This is the body of a floating pond skimmer, holding a sliding weir ring, a basket on a ledge at z = 35 mm and a foam filter below it (z from the deck's underside, on the weir's axis). The ring's 151.6 mm flange, 2 mm thick with six 4 mm notches, travels from z = 35 to 69 under a 146.8 mm skirt; three float stems, 16 × 30 mm, enter downward at z = 72, 93 mm out at 90°, 210° and 330°, with hooks at z = 23.7; a pump neck of 33 mm, 25 mm off axis at 270°, has 10 mm lugs to 20 mm radius that turn 45° and grip 2.5 mm, and a 4 mm pip, 0.8 mm high, 46 mm from the neck's axis toward 90°; a housing below has a 140 mm rim with catch windows 19.7 mm down at 0° and 180°, and in its wall at 90° a slot, open at the rim, for the cable's 11 mm grommet, whose middle lies at z = -39 mm. Expect sun, the pond at z = 117, 45 N up at a float's tip (167 mm out), 60 N on a tether, and 20,000 a year.

Three things share one bucket, so it is stepped. The filter lies below the ledge, and above it a bore of 76.4 mm radius leaves the ring's flange 0.6 mm a side. It is injection moulded in ASA, which stands the sun, with 2.4 mm walls that thin to 1.5 mm at the top.

Behind each float the wall rises in a horn to z = 114, just under the pond. Between the horns it stops at z = 89, so surface water runs in freely. Each horn carries two ribs with 0.7 mm of play to the skirt. Their lower ends, at z = 71, stop the flange, and its notches let it past when turned.

The float sockets are 48 mm deep with 0.25 mm of play a side, and the hooks catch under their floors. The pump's lugs enter slots at 45° and turn against stops. Two sprung catches reach down to the housing's windows.

The tether eye is 3 mm thick and 14 mm wide round a 6 mm hole: 60 / 24 = 2.5 MPa. Two gussets carry it to the wall.

CAD program (CadQuery, mm):

```python
"""Tub."""

import math
import cadquery as cq

HEIGHT = 237
WALL = 2.4
DRAFT = 1
FINE_DRAFT = 0.6  # sliding faces, ribs and cores
PLAY = 0.25  # a side, between mouldings
RIB_T = 1.5


def lean(depth, angle=DRAFT):
    """How far a drafted face moves in over that depth."""
    return depth * math.tan(math.radians(angle))


FLOAT_ANGLES = (90, 210, 330)
CAP_H = 26
SHELL_H = 53
STEM_X = 93
STEM_L = 16
STEM_W = 30
STEM_R = 3.5
PRONG_Y = 11.5
PRONG_W = 12
BARB, BARB_H = 1, 4  # every catch overlaps by this much, behind this long a ramp
BASE_H = 86
BASE_R = 70
BASE_DRAFT = 2
CATCH_X, CATCH_W, CATCH_T, CATCH_DROP = 66.4, 10, 2.2, 20
LEDGE_Z, BORE_R, TUB_H = 35, 76.4, 89
HORN_H, HORN_HALF, HORN_DRAFT = 114, 25, 8  # behind each float the wall rises on, to just under the water
GUIDE_ANGLE, GUIDE_T, GUIDE_PLAY, GUIDE_WINDOW = 22, 2, 0.7, 4.4  # two ribs on each horn, their narrow faces without draft
LIP_H, LIP_T = 3, 2
SOCKET_Z, SOCKET_DEPTH, SOCKET_RIB_Y, SOCKET_RIB_T = HEIGHT - CAP_H - SHELL_H - BASE_H, 48, 8, 2
EYE_ANGLE, EYE_AT, EYE_D, EYE_HOLE, EYE_T = 270, 86, 14, 6, 3  # opposite the cable
TWIST, STOP_T, STOP_L = 45, 3, 8
BRACE_W, BRACE_H = 12, 29
GATE_WELL_D, GATE_WELL_H = 5, 1.5  # where the sprue's stump is spotted off
WEIR_R = 73.4
FLANGE_T = 2
WEIR_DOWN, WEIR_UP = 13, 21  # from its height at work: to the ledge, and to the guide ribs, where it rests with the pump off and 43 of it is still guided
PUMP_OFFSET = 25  # puts the stator's weight on the skimmer's centre line
CHAMBER_TOP = 79
NECK_D = 33
LUG_R = 20
LUG_W = 10
LUG_T = 2.4
LUG_UNDER = 2 * WALL + 0.1
PIP_AT = 46
PIP_D = 4
PIP_H = 0.8
PIP_FLANK = 40
CABLE_Z = 42.5
GROMMET_D = 11
PUMP_Z = BASE_H + WALL - LUG_UNDER - CHAMBER_TOP  # it hangs on its lugs
GUIDE_Z = LEDGE_Z + WEIR_DOWN + WEIR_UP + FLANGE_T
GUIDE_R = WEIR_R + GUIDE_PLAY
GUIDE_ANGLES = [angle + side * GUIDE_ANGLE for angle in FLOAT_ANGLES for side in (1, -1)]
GROMMET_Z = PUMP_Z + CABLE_Z
GROMMET_Y = BASE_R - lean(BASE_H - GROMMET_Z, BASE_DRAFT) - WALL / 2 - 0.1
CATCH_TIP = BASE_R - WALL - lean(CATCH_DROP, BASE_DRAFT) + BARB
UP = (True, True, False)


def outline(*corners):
    """A closed sketch on the XZ plane through its corners; a third number rounds that corner."""
    points = [cq.Vector(corner[0], corner[1], 0) for corner in corners]
    sketch = cq.Sketch().face(cq.Wire.makePolygon(points, close=True))
    for a, b, *radius in corners:
        if radius:
            sketch = sketch.vertices(cq.NearestToPointSelector((a, b, 0))).fillet(radius[0]).reset()
    return cq.Workplane("XZ").placeSketch(sketch)


def ring(*corners):
    """An outline revolved about the Z axis."""
    return outline(*corners).revolve(360, (0, 0, 0), (0, 1, 0))


def pad(x, y, z, length, width, radius=0):
    """A level rectangle about that point."""
    plane = cq.Workplane("XY", origin=(x, y, z))
    if radius:
        return plane.placeSketch(cq.Sketch().rect(length, width).vertices().fillet(radius).reset())
    return plane.rect(length, width)


def turn(part, angle):
    """The part turned about the Z axis."""
    return part.rotate((0, 0, 0), (0, 0, 1), angle)


def barb(root, tip, width):
    """A catch that points along +x: its hook face is z = 0, its ramp lies below."""
    catch = outline((root, 0), (tip, 0), (tip, -0.5), (root, -BARB_H)).extrude(width / 2, both=True)
    return catch.intersect(pad(root, 0, 0, 2 * BARB_H, width).extrude(-BARB_H, taper=DRAFT))


def rib(root, *corners, thickness=RIB_T):
    """An upright rib on the XZ plane through its corners, drafted away from the height of its root."""
    (x0, x1), (z0, z1) = [(min(values), max(values)) for values in zip(*corners)]
    web = outline(*corners).extrude(thickness, both=True)
    return web.intersect(
        pad((x0 + x1) / 2, 0, root, x1 - x0 + 2, thickness).extrude(z0 + z1 - 2 * root, taper=FINE_DRAFT)
    )


def polar(radius, angle):
    return radius * math.cos(math.radians(angle)), radius * math.sin(math.radians(angle))


def cone(bottom, top, height, y=0, z=0):
    return cq.Solid.makeCone(bottom, top, height, cq.Vector(0, y, z))


def pip(grow, y):
    return cone(PIP_D / 2 + grow, PIP_D / 2 + grow - lean(PIP_H + grow, 90 - PIP_FLANK), PIP_H + grow, y=y)


def bore_at(z):
    return BORE_R + lean(z - LEDGE_Z, FINE_DRAFT)


def tub_body(inset):
    """The stepped bucket: the weir's bore above the ledge, the filter's room below. Above the sockets its outside draws in again."""
    low, high, foot = LEDGE_Z - WALL + inset, BORE_R + WALL - inset, BASE_R - inset
    waist, rise = high + lean(SOCKET_Z - low, FINE_DRAFT), lean(HORN_H - SOCKET_Z, FINE_DRAFT)
    wall = [(waist + rise, HORN_H)] if inset == WALL else [(waist, SOCKET_Z), (waist + rise * (2 * inset / WALL - 1), HORN_H)]
    return ring(
        (0, inset),
        (foot, inset, *([1] if inset else [])),
        (foot + lean(low), low, 0.5),
        (high, low, 2.8 - inset),
        *wall,
        (0, HORN_H),
    )


def socket_block(grow, depth):
    """The room of a float's stem, run on inward to the tub's wall."""
    outer = STEM_X + STEM_L / 2 + PLAY + grow
    inner = BORE_R - 2 * STEM_R
    return pad(
        (outer + inner) / 2, 0, SOCKET_Z, outer - inner, STEM_W + 2 * (PLAY + grow), STEM_R + grow
    ).extrude(-depth, taper=DRAFT)


def lead_in(z, depth):
    """All that lies over the tub's wall at that height, with a chamfer into the bore."""
    return ring(
        (0, z - depth - 0.2),
        (bore_at(z) - 0.2, z - depth - 0.2),
        (bore_at(z) + depth, z),
        (2 * BORE_R, z),
        (2 * BORE_R, HORN_H + 1),
        (0, HORN_H + 1),
    )


def guide_window():
    """From the end of a guide rib down through the ledge: the way of the steel that forms that end."""
    back, under = bore_at(GUIDE_Z) + 0.1, LEDGE_Z - WALL - 1
    top_x = (GUIDE_R - 0.1 + back) / 2
    under_x = back + lean(GUIDE_Z - under, FINE_DRAFT) - GUIDE_WINDOW / 2
    return (
        pad(top_x, 0, GUIDE_Z, back - GUIDE_R + 0.1, GUIDE_T + 0.2)
        .workplane(offset=under - GUIDE_Z)
        .center(under_x - top_x, 0)
        .rect(GUIDE_WINDOW, GUIDE_WINDOW)
        .loft(ruled=True)
    )


def make_tub():
    waist, floor, under = bore_at(SOCKET_Z + WALL) + WALL, SOCKET_Z - SOCKET_DEPTH + WALL, LEDGE_Z - WALL

    pocket = socket_block(0, SOCKET_DEPTH - WALL).cut(
        cone(waist + lean(SOCKET_Z - floor, FINE_DRAFT), waist, SOCKET_Z - floor, z=floor)
    )
    face = STEM_X - STEM_L / 2 + 0.2
    for y in (-SOCKET_RIB_Y, SOCKET_RIB_Y):
        pocket = pocket.cut(
            pad((face + BORE_R) / 2, y, floor, face - BORE_R, SOCKET_RIB_T).extrude(SOCKET_Z - floor - 2, taper=FINE_DRAFT)
        )
    pocket = pocket.union(pad(STEM_X, 0, floor, PRONG_W + 1, 2 * (PRONG_Y + 0.1)).extrude(-WALL - 1))

    socket = socket_block(WALL, SOCKET_DEPTH).cut(cone(BORE_R + 0.8 + lean(under), BORE_R + 0.8, under))

    # between two horns
    half, reach = 180 / len(FLOAT_ANGLES) - HORN_HALF, 1.5 * BORE_R
    intake = (
        cq.Workplane("XY", origin=(0, 0, HORN_H + 1))
        .polyline([(0, 0), polar(reach, -half), polar(reach, half)])
        .close()
        .extrude(TUB_H - HORN_H - 3, taper=HORN_DRAFT)
        .intersect(lead_in(TUB_H, 0.6))
    )

    # for the tether, on two gussets that reach the ledge
    eye = (
        cq.Workplane("XY", origin=(EYE_AT - EYE_D / 2, 0, SOCKET_Z))
        .slot2D(2 * EYE_D, EYE_D)
        .center(EYE_D / 2, 0)
        .circle(EYE_HOLE / 2)
        .extrude(-EYE_T)
    )
    root = SOCKET_Z - EYE_T
    gusset = rib(
        root,
        (BORE_R, root),
        (EYE_AT + EYE_HOLE / 2, root),
        (BORE_R + WALL - 0.6, LEDGE_Z + 1),
        (BORE_R, LEDGE_Z + 1),
        thickness=GUIDE_T,
    )
    for side in (1, -1):
        eye = eye.union(gusset.translate((0, side * (EYE_D + EYE_HOLE) / 4, 0)))

    catch = (
        pad(CATCH_X - CATCH_T / 2, 0, 0, CATCH_T, CATCH_W + 1)
        .extrude(-CATCH_DROP - BARB_H, taper=FINE_DRAFT)
        .union(barb(CATCH_X - 0.8, CATCH_TIP, CATCH_W).translate((0, 0, -CATCH_DROP)))
    )

    tub = tub_body(0).union(turn(eye, EYE_ANGLE))
    for angle in FLOAT_ANGLES:
        tub = tub.union(turn(socket, angle)).cut(turn(pocket, angle))
    tub = tub.cut(tub_body(WALL)).cut(lead_in(HORN_H, 0.5))
    for angle in FLOAT_ANGLES:
        tub = tub.cut(turn(intake, angle + 180))

    # Ribs that guide the weir's skirt; their lower ends stop its flange
    back, top = bore_at(HORN_H) + 0.3, HORN_H - 0.7
    guide = rib(
        GUIDE_Z,
        (GUIDE_R, GUIDE_Z),
        (back, GUIDE_Z),
        (back, top),
        (GUIDE_R + 1, top),
        (GUIDE_R, top - 1),
        thickness=GUIDE_T,
    )
    window = guide_window()
    for angle in GUIDE_ANGLES:
        tub = tub.union(turn(guide, angle)).cut(turn(window, angle))

    # Lip that centres the lower housing, and the two catches that hold it
    lip = BASE_R - WALL - PLAY
    rim = ring((lip - LIP_T, 0), (lip, 0), (lip - 0.1, 0.8 - LIP_H), (lip - 0.8, -LIP_H), (lip - LIP_T + 0.1, -LIP_H))
    gap = cq.Workplane("XY", origin=(BASE_R, 0, 0)).box(BASE_R, CATCH_W + 7, 2 * LIP_H)
    for angle in (0, 90, 180):
        rim = rim.cut(turn(gap, angle))
    tub = tub.union(rim)
    for angle in (0, 180):
        tub = tub.union(turn(catch, angle))

    # Tongue that shuts the cable's slot and holds the grommet down
    drop = BASE_H - GROMMET_Z
    tongue = (
        pad(0, BASE_R - 2.35, 0, GROMMET_D + 1, 3.1)
        .workplane(offset=3 - drop)
        .center(0, GROMMET_Y + 0.1 - (BASE_R - 2.35))
        .rect(GROMMET_D - 0.3, 2)
        .loft(ruled=True)
        .cut(cq.Workplane("XZ", origin=(0, GROMMET_Y, -drop)).circle(GROMMET_D / 2).extrude(5, both=True))
    )
    back = BASE_R - WALL - 1
    brace = rib(0, (back, 0), (back, -BRACE_H), (back - 0.8, -BRACE_H), (back - BRACE_W, 0), thickness=2)
    tub = tub.union(tongue).union(turn(brace, 90))

    # Gate well, with the wall raised over it
    tub = tub.union(cone(GATE_WELL_D / 2 + 1, 1, GATE_WELL_H, z=WALL))
    tub = tub.cut(cone(GATE_WELL_D / 2, 0, GATE_WELL_H))

    # Suction port: a bayonet, with a stop behind each of the pump's lugs and a dimple for its pip
    neck = cq.Workplane("XY", origin=(0, -PUMP_OFFSET, 0)).circle(NECK_D / 2 + PLAY).extrude(WALL)
    slot = (
        cq.Workplane("XY")
        .box(2 * LUG_R + 1, LUG_W + 1, WALL, centered=UP)
        .rotate((0, 0, 0), (0, 0, 1), TWIST)
        .translate((0, -PUMP_OFFSET, 0))
    )
    stops = (
        cq.Workplane("XY", origin=(0, -PUMP_OFFSET, WALL))
        .pushPoints([(s * (LUG_R - STOP_T / 2), -s * ((LUG_W + STOP_L) / 2 + PLAY)) for s in (1, -1)])
        .box(STOP_T, STOP_L, LUG_T, centered=UP)
    )
    return (
        tub.cut(neck)
        .cut(cone(NECK_D / 2 + PLAY + 0.6, NECK_D / 2 + PLAY, 0.6, y=-PUMP_OFFSET))
        .cut(slot)
        .union(stops)
        .cut(pip(0.1, PIP_AT - PUMP_OFFSET))
    )


result = make_tub()
```
